- Closes the open top of a toy robot's left shoulder ball, in a contrasting colour.
- Datum: the ball's centre, on the arm's pivot axis; x outward, z up, y to the back.
- The ball has a 17 mm radius. Seen from the front, its opening's lower edge has corners at (-7.1, 3.2), (-0.5, 10.6) and (10.5, 3.9), the last two rounded by 8 and 7 mm, and runs on outward at 3.9. The inner edge rises from (-7.1, 3.2) to (-11.7, 9.8) and runs on toward (-15.5, 12.4), out of the ball.
- The pivot post runs along y and is 5.7 mm thick near its root. Between the ribs at its root (y = -6) and the arm's hub (y = -4) there is a free 2 mm gap.
- The arm swings beneath; nothing may touch it.
- A child may pull with 90 N.
- It goes on from behind, before the arm; 100,000 a year.

The free gap on the pivot post settles the fastening: a tab hangs down from the cap and slips over the post, and the arm's hub then traps it. No screw or glue is needed.

The cap is ABS, moulded in its colour, a shell of 17 mm radius with a 1.6 mm wall. Its outline stays 0.15 mm inside the opening.

The tab tapers for draft and is 1.6 mm thick and 9.3 mm wide at the post. Its hole is 5.9 mm, an easy fit over 5.7. The knob stands 5 mm behind the tab, so an upward pull of 90 N tips the cap over its front edge, about 9 mm ahead of the tab, and the tab takes 90 × 14 / 9 = 140 N. The two strips beside the hole then carry 140 / (3.4 × 1.6) = 26 MPa, about two thirds of what ABS bears, before the webs named below take their share. The 1.9 mm strip below the hole also bends, so the pull needs a test. The hole lies across the mould's opening, so it takes a side pin.

Only the tab holds the cap against a 90 N pull toward the back, and 9.4 mm of the tab stands free between hub and shell. Even with both ends held, a plain tab would bend under 90 × 9.4 / 2 = 423 N mm, which is 93 MPa on its section of 9.4 × 1.7 mm; ABS bears about 40. So a web runs along each edge of the tab's front face, from the shell down to the tab's foot. The webs are 6 mm deep and 1.2 mm thick at the top, and draft leaves them 1.0 mm beside the hub. The foot can turn in its gap, so the tab takes up to 90 × 9.4 = 846 N mm. Its weakest free section, beside the hub, now has a modulus of 27.5 mm³, which keeps the stress under 846 / 27.5 = 31 MPa. The webs pass on either side of the post, 0.8 mm clear of it.

A knob of 8.8 mm stands on top and is cored from below, which keeps its side wall near 1.75 mm.

The part in FreeCAD (millimetres):

```python
"""Left shoulder cap, where it sits in the robot: the ball's centre is at (47, 0, 125)."""

import math
import FreeCAD as App
import Part
from FreeCAD import Vector

WALL = 1.6
GAP = 0.15  # between the cap and the edge of its opening
FAR = 50  # beyond the skin, front or back
SHOULDER = (47, 125)
SHOULDER_R = 17
CAP_LINE = ((39.9, 128.2), (46.5, 135.6, 8), (57.5, 128.9, 7), (68, 128.9))
CAP_REST = ((68, 147), (36, 147), (31.5, 141), (31.5, 137.4), (35.3, 134.8))
KNOB_D, KNOB_Z = 8.8, 144.3
POST_D = 5.6
HUB_Y = (-4, 8.6)
WEB_T, WEB_DEPTH = 1.2, 6  # the webs that stiffen the tab against a pull toward the back


def tan(degrees):
    return math.tan(math.radians(degrees))


def at(spot, y):
    return Vector(spot[0], y, spot[1])


def path(outline, grow=0.0):
    """Lines (two points) and arcs (three) round an outline of corners (x, z, radius), grown outward."""
    points = [Vector(p[0], p[1], 0) for p in outline]
    hand = math.copysign(1, sum(a.cross(b).z for a, b in zip(points, points[1:] + points[:1])))
    corners = []
    for k, p in enumerate(points):
        u = (p - points[k - 1]).normalize()
        v = (points[(k + 1) % len(points)] - p).normalize()
        turn = math.atan2(u.cross(v).z, u.dot(v))
        out = Vector(u.y + v.y, -u.x - v.x, 0).normalize() * hand
        p = p + out * (grow / math.cos(turn / 2))
        r = outline[k][2] if len(outline[k]) > 2 else 0
        if r:
            r = max(r + grow * math.copysign(1, turn * hand), 0.15)
            leg = r * math.tan(abs(turn) / 2)
            middle = p + (v - u).normalize() * (r / math.cos(turn / 2) - r)
            corners.append([p - u * leg, middle, p + v * leg])
        else:
            corners.append([p])
    runs = []
    for corner, following in zip(corners, corners[1:] + corners[:1]):
        if len(corner) > 1:
            runs.append(corner)
        runs.append([corner[-1], following[0]])
    return [[(p.x, p.y) for p in run] for run in runs]


def contour(outline, y, grow=0.0):
    edges = []
    for run in path(outline, grow):
        curve = Part.LineSegment if len(run) == 2 else Part.Arc
        edges.append(curve(*[at(p, y) for p in run]).toShape())
    return Part.Wire(edges)


def prism(outline, y0, y1, grow=0.0, draft=0.0):
    """An outline in the x-z plane drawn out from y0 to y1; it narrows on the way by the draft."""
    if not draft:
        return Part.Face(contour(outline, y0, grow)).extrude(Vector(0, y1 - y0, 0))
    end = contour(outline, y1, grow - abs(y1 - y0) * tan(draft))
    return Part.makeLoft([contour(outline, y0, grow), end], True, True)


def spun(profile):
    """A profile of corners (r, z, radius), first and last on the axis, turned about z."""
    return Part.Face(contour(profile, 0)).revolve(Vector(0, 0, 0), Vector(0, 0, 1), 360)


x, z = SHOULDER
centre = Vector(x, 0, z)
knob = spun(((0, 138), (KNOB_D / 2 + 0.2, 138), (KNOB_D / 2, KNOB_Z, 0.8), (2.8, KNOB_Z), (1.6, KNOB_Z + 1.1, 2),
             (0, KNOB_Z + 1.1)))
knob.translate(Vector(x, 0, 0))

cap = Part.makeSphere(SHOULDER_R, centre).fuse(knob).removeSplitter()
cap = cap.cut(Part.makeSphere(SHOULDER_R - WALL, centre))
cap = cap.cut(Part.makeCone(2.9, 2.7, KNOB_Z - 1.3 - 135, Vector(x, 0, 135)))
cap = cap.common(prism(CAP_LINE + CAP_REST, -FAR, FAR, -GAP))

# the tab with a web along each edge of its front face: a section (x, y), drawn down from the shell
half, back, front = 4.8, HUB_Y[0] - 0.1, HUB_Y[0] - 2
inner, tip = half - WEB_T, front - WEB_DEPTH
section = ((x - half, tip), (x - inner, tip), (x - inner, front), (x + inner, front), (x + inner, tip), (x + half, tip),
           (x + half, back), (x - half, back))
tab = prism(section, -z - 16, 4.8 - z, draft=0.5)
tab.rotate(Vector(0, 0, 0), Vector(1, 0, 0), -90)
tab = tab.common(Part.makeSphere(SHOULDER_R - WALL / 2, centre))
cap = cap.fuse(tab).removeSplitter()
cap = cap.cut(Part.makeCylinder((POST_D + 0.3) / 2, 8, at(SHOULDER, -8), Vector(0, 1, 0)))

result = cap
Part.show(result)
```
